Please design the side guide for a winding drum. A flat belt, 50 mm wide and 4 mm thick, winds up on the drum in layers, and one guide at each end keeps the layers in line.

Measured from the drum's axis:
- The drum is 160 mm in diameter and 54 mm wide. Each end face has four M8 threads at ±42 mm by ±42 mm.
- A 40 mm shaft passes through. Its key stands up to 23 mm from the axis and is 12 mm wide.
- With the load fully raised, the outer layer reaches a radius of 112 mm.
- The housing leaves a radius of 130 mm free.

The belt runs nearly true, so the guide feels only light rubbing at its edge. The drum sits in a closed housing with some wood dust. We need 120 a year.

A flat disc does this, laser-cut from 6 mm S235 and zinc-plated, since paint would rub off against the belt.

The outside diameter is 240 mm. This stands 8 mm above the outermost layer and leaves 10 mm to the housing. The disc reaches 40 mm beyond the drum without support, and 6 mm plate is stiff enough for a belt that only brushes it.

The 56 mm bore clears the key: its corners lie √(23² + 6²) = 23.8 mm from the axis, against a bore radius of 28 mm. The shaft can therefore slide in with its key after the discs are on.

Four 9 mm holes take the M8 screws. The disc is the same on both faces, so one piece serves either end of the drum.

The model, in CadQuery:

```python
"""Drum flange."""

import cadquery as cq

DRUM_FLANGE = 240
DRUM_FLANGE_T = 6
DRUM_SCREWS = [(x, y) for x in (-42, 42) for y in (-42, 42)]
CLEAR = {4: 4.5, 5: 5.5, 6: 6.6, 8: 9, 10: 11, 12: 13.5, 14: 15.5, 16: 17.5}  # ISO 273 medium

result = (
    cq.Workplane("XY")
    .circle(DRUM_FLANGE / 2)
    .circle(56 / 2)
    .pushPoints(DRUM_SCREWS)
    .circle(CLEAR[8] / 2)
    .extrude(DRUM_FLANGE_T)
)
```
